The left side member of a palletizing robot's floor frame also has to guide the pallet. Datum: its rear end, at the inner face; lengths run forward.

Two steel cross beams, 100 mm wide and 150 mm high, are welded to the inner face with their centres at 140 and 340 mm. Their undersides are 50 mm above the floor. A cabinet floor lies on top, flush at 200 mm, and extends 180 mm outward from the inner face; stay within that.

Three levelling feet with M16 spindles stand 75 mm out from the inner face, at 60, 360 and 1,330 mm. Their threaded pads are welded underneath, and the spindles rise 25 mm above the underside. A 3 mm steel cap is welded over each end. The pallet, 144 mm high, lies against the inner face from 520 to 1,320 mm. A truck may push it sideways with 3 kN. Overall length at most 1,550 mm. Indoors, wet-mopped floor; 1,000 a year.

One straight member can be both frame side and guide, which saves a joint exactly where the pallet pushes. I choose square S235 tube, 150 × 150 × 4 mm, sawn to 1,390 mm. Its height matches the cross beams, and its face from 50 to 200 mm above the floor meets a 144 mm pallet squarely.

The levelling feet carry weight but are no sure stop sideways, so I count the front end as free. The hardest push then falls at the pallet's front end, 980 mm ahead of the front cross beam's centre: 3,000 × 980 = 2.94 million N mm. With a section modulus of about 110,000 mm³ that is 27 MPa, against a yield of 235 MPa. The size therefore follows from height and stiffness, not strength.

Three 20 mm holes in the underside let the M16 spindles rise inside, with 2 mm to spare all round. An 8 mm vent in the middle of the underside stays open once the spindles fill the other holes, and points down, away from mop water.

The model, in CadQuery:

```python
"""Pallet beam. The frame's left side, which runs on as the pallet's guide.

The rear end is z = 0, and z runs forward along the middle of the section; y is up, and the inner face is at x = 75.
"""

import cadquery as cq

BEAM = 150
BEAM_WALL = 4
LONG_BEAM = 1390
SHORT_BEAM = 420
PAD_IN = 60
STEM_D = 16


def rounded_bar(width, height, radius, length):
    return cq.Workplane("XY").rect(width, height).extrude(length).edges("|Z").fillet(radius)


def box_tube(width, height, wall, length):
    bore = rounded_bar(width - 2 * wall, height - 2 * wall, wall, length)
    return rounded_bar(width, height, 2 * wall, length).cut(bore)


def feet_along(length):
    return sorted({PAD_IN, SHORT_BEAM - PAD_IN, length - PAD_IN})


def side_beam_holes(beam, length):
    """The vent, and room for the feet's stems."""
    return (
        beam.copyWorkplane(cq.Workplane("XZ", origin=(0, -BEAM / 2, 0)))
        .pushPoints([(0, length / 2)])
        .circle(8 / 2)
        .cutBlind(-BEAM_WALL)
        .copyWorkplane(cq.Workplane("XZ", origin=(0, -BEAM / 2, 0)))
        .pushPoints([(0, z) for z in feet_along(length)])
        .circle((STEM_D + 4) / 2)
        .cutBlind(-BEAM_WALL)
    )


result = side_beam_holes(box_tube(BEAM, BEAM, BEAM_WALL, LONG_BEAM), LONG_BEAM)
```
